- Ties the right side of a robot's thin chest shell to the steel beam inside it.
- Datum: centreline, shoulder axis (fore and aft), floor. "Out" means to the robot's right.
- Beam: flat underside at 1,050 high; two 4.5 mm holes 128 out, one 80 ahead and one 50 behind. M4 screws come from above.
- Shell: 3 mm ABS, curved (surface supplied); its inside lies about 178 out at 1,010 high and 186 at 1,050. It must stay unmarked outside.
- The shell has two blind seats, 3 across and 1 deep: 1,020 high and 4 behind; 1,038 high and 42 behind.
- Room: down to 1,000 high, inward to 90.
- Load: 15 N of weight, and 50 N from a visitor's hand.
- 120 a year, indoors.

The outside must stay whole, so no screw may pass the shell and the bracket is bonded. One face follows a double curve and the other is flat and level. Printed PA12 gives both without tooling.

A wall just under 3 mm thick, 40 high and 142 long lies against the shell with 0.1 mm for adhesive, and spreads the load over more than 5,000 mm². Two tapered pegs, 2.5 mm across, enter the blind seats by 0.8 and hold the place while the adhesive sets.

Two ears, 12 mm wide, reach in under the beam's holes. They deepen from 11 mm at the tip to over 30 at the shell, as the moment does. If one ear takes all 65 N at a lever of about 53 mm, its root sees 65 × 53 / 2,050 = 1.7 MPa. Each ear has a blind hole, 5 mm across and 9 deep, for an M4 heat-set insert, because a screw cut straight into nylon would wear when the beam comes off.

The model, in CadQuery:

```python
"""Right chest bracket."""

import math
import cadquery as cq

Z = cq.Vector(0, 0, 1)
INSERT = {3: 4, 4: 6}  # lengths of the heat-set inserts
HIP_Z = 522
TORSO = [
    (500, -235, 235, -236, 236, 2, 2),
    (HIP_Z, -231, 231, -231, 231, 2, 2),
    (550, -225, 225, -223, 223, 2, 2),
    (614, -205, 205, -197, 196, 2.05, 2.05),
    (678, -182, 182, -167, 163, 2.15, 2.15),
    (742, -157, 157, -137, 131, 2.3, 2.3),
    (776, -146, 146, -126, 118, 2.4, 2.4),
    (806, -143, 143, -123, 112, 2.45, 2.45),
    (840, -145, 145, -125, 109, 2.5, 2.5),
    (902, -155, 155, -139, 111, 2.6, 2.6),
    (966, -170, 170, -163, 114, 2.8, 2.8),
    (1030, -185, 185, -192, 117, 3.1, 3),
    (1084, -194, 194, -213, 120, 3.4, 3.2),
    (1118, -197, 197, -219, 122, 3.5, 3.2),
    (1140, -199, 199, -222, 123, 3.5, 3.2),
]
SHELL = 3
BOND = 0.1
BEAM_Z = 1050
PEG_HOLE = 3
PEG_PLAY = 0.25
PEG_TAPER = 18
EARS = [(128, y) for y in (-80, 50)]


def blend(rows):
    """A smooth run through the rows that never overshoots them: the row at any distance along it, and its length."""
    steps = [math.hypot(b[0] - a[0], max(abs(v - u) for u, v in zip(a[1:5], b[1:5]))) for a, b in zip(rows, rows[1:])]
    rates = [[(v - u) / h for u, v in zip(a, b)] for a, b, h in zip(rows, rows[1:], steps)]
    slopes = [rates[0], *([2 * p * q / (p + q) if p * q > 0 else 0 for p, q in zip(a, b)] for a, b in zip(rates, rates[1:])), rates[-1]]
    run = [sum(steps[:k]) for k in range(len(steps) + 1)]

    def row(s):
        k = min(max(sum(r <= s for r in run) - 1, 0), len(steps) - 1)
        t, h = (s - run[k]) / steps[k], steps[k]
        return [(1 + 2 * t) * (1 - t) ** 2 * a + t * (1 - t) ** 2 * h * p + t * t * (3 - 2 * t) * b + t * t * (t - 1) * h * q for a, b, p, q in zip(rows[k], rows[k + 1], slopes[k], slopes[k + 1])]

    return row, run[-1]


def on_row(row, turn):
    """The point of a row's outline at that angle."""
    z, x0, x1, y0, y1, front, back = row
    c, s = math.cos(turn), math.sin(turn)
    n, deep = (front, -y0) if s < 0 else (back, y1)
    r = (abs(c) ** n + abs(s) ** n) ** (-1 / n)
    return cq.Vector((x0 + x1) / 2 + (x1 - x0) / 2 * r * c, deep * r * s, z)


def height_on(rows, z):
    """How far along the rows that height lies."""
    row, length = blend(rows)
    low, high = 0, length
    for _ in range(30):
        low, high = ((low + high) / 2, high) if row((low + high) / 2)[0] < z else (low, (low + high) / 2)
    return low


def on_skin(row, s, turn):
    """A point of the surface, and the way out of it."""
    normal = (on_row(row(s), turn + 0.02) - on_row(row(s), turn - 0.02)).cross(on_row(row(s + 1), turn) - on_row(row(s - 1), turn))
    return on_row(row(s), turn), normal.normalized()


def chest_skin(wall, span=(835, 1140), count=14, points=42, patches=6):
    """A smooth solid through the rows, between the heights of span; with wall, the room inside it."""
    row, _ = blend(TORSO)
    start, end = (height_on(TORSO, z) for z in span)
    wires, part = [], points // patches
    for i in range(count):
        s = start + (end - start) * i / (count - 1)
        ring = [p - out * wall for p, out in (on_skin(row, s, 2 * math.pi * k / points + 1) for k in range(points))]
        if i in (0, count - 1):
            ring = [cq.Vector(p.x, p.y, row(s)[0] + (-wall if i else wall)) for p in ring]
        ways = [((ring[(k + 1) % points] - ring[k - 1]) * 8 - (ring[(k + 2) % points] - ring[k - 2])) * (1 / 12) for k in range(points)] * 2
        wires.append(cq.Wire.assembleEdges([
            cq.Edge.makeSpline((ring * 2)[k:k + part + 1], tangents=[ways[k], ways[k + part]], parameters=list(range(part + 1)), scale=False)
            for k in range(0, points, part)
        ]))
    return cq.Solid.makeLoft(wires)


def on_torso(z, turn):
    """The plane that touches the torso at that height and angle; its z points out, and its x lies level."""
    point, out = on_skin(blend(TORSO)[0], height_on(TORSO, z), turn)
    return cq.Plane(origin=point, xDir=Z.cross(out), normal=out)


def make_peg(hole=PEG_HOLE, under=SHELL - 0.8):
    """A tapered peg that seats in a shell's hole from inside, and ends so far under its skin."""
    r, root, taper = hole / 2 - PEG_PLAY, -SHELL - 1.5, (SHELL - under) * math.tan(math.radians(PEG_TAPER))
    return (
        cq.Workplane("XZ")
        .polyline([(0, root), (r, root), (r, -SHELL), (r - taper, -under), (0, -under)])
        .close()
        .revolve(360, (0, 0, 0), (0, 1, 0))
        .val()
    )


BRACKET_PEGS = [on_torso(BEAM_Z - z, math.radians(turn)) for z, turn in ((30, 2), (12, 20))]


def make_left_chest_bracket():  # bonded in the chest shell; the shoulder beam is screwed to its ears
    y0, y1 = EARS[0][1] - 6, EARS[1][1] + 6
    bracket = (
        cq.Workplane("XY", origin=(100, y0, BEAM_Z - 40))
        .box(120, y1 - y0, 40, centered=False)
        .cut(chest_skin(2 * SHELL))
    )
    for x, y in EARS:
        ear = (
            cq.Workplane("XZ", origin=(0, y + 6, 0))
            .polyline([(x - 9, BEAM_Z), (200, BEAM_Z), (200, BEAM_Z - 40), (x - 9, BEAM_Z - 11)])
            .close()
            .extrude(12)
        )
        bracket = bracket.union(ear)
    bracket = bracket.intersect(chest_skin(SHELL + BOND))

    holes = cq.Workplane("XY", origin=(0, 0, BEAM_Z)).pushPoints(EARS).circle(5 / 2).extrude(-(INSERT[4] + 3))
    bracket = bracket.cut(holes)

    peg = make_peg()
    for seat in BRACKET_PEGS:
        bracket = bracket.union(cq.Workplane(obj=peg.moved(cq.Location(seat))))
    return bracket


result = make_left_chest_bracket().mirror("YZ")
```
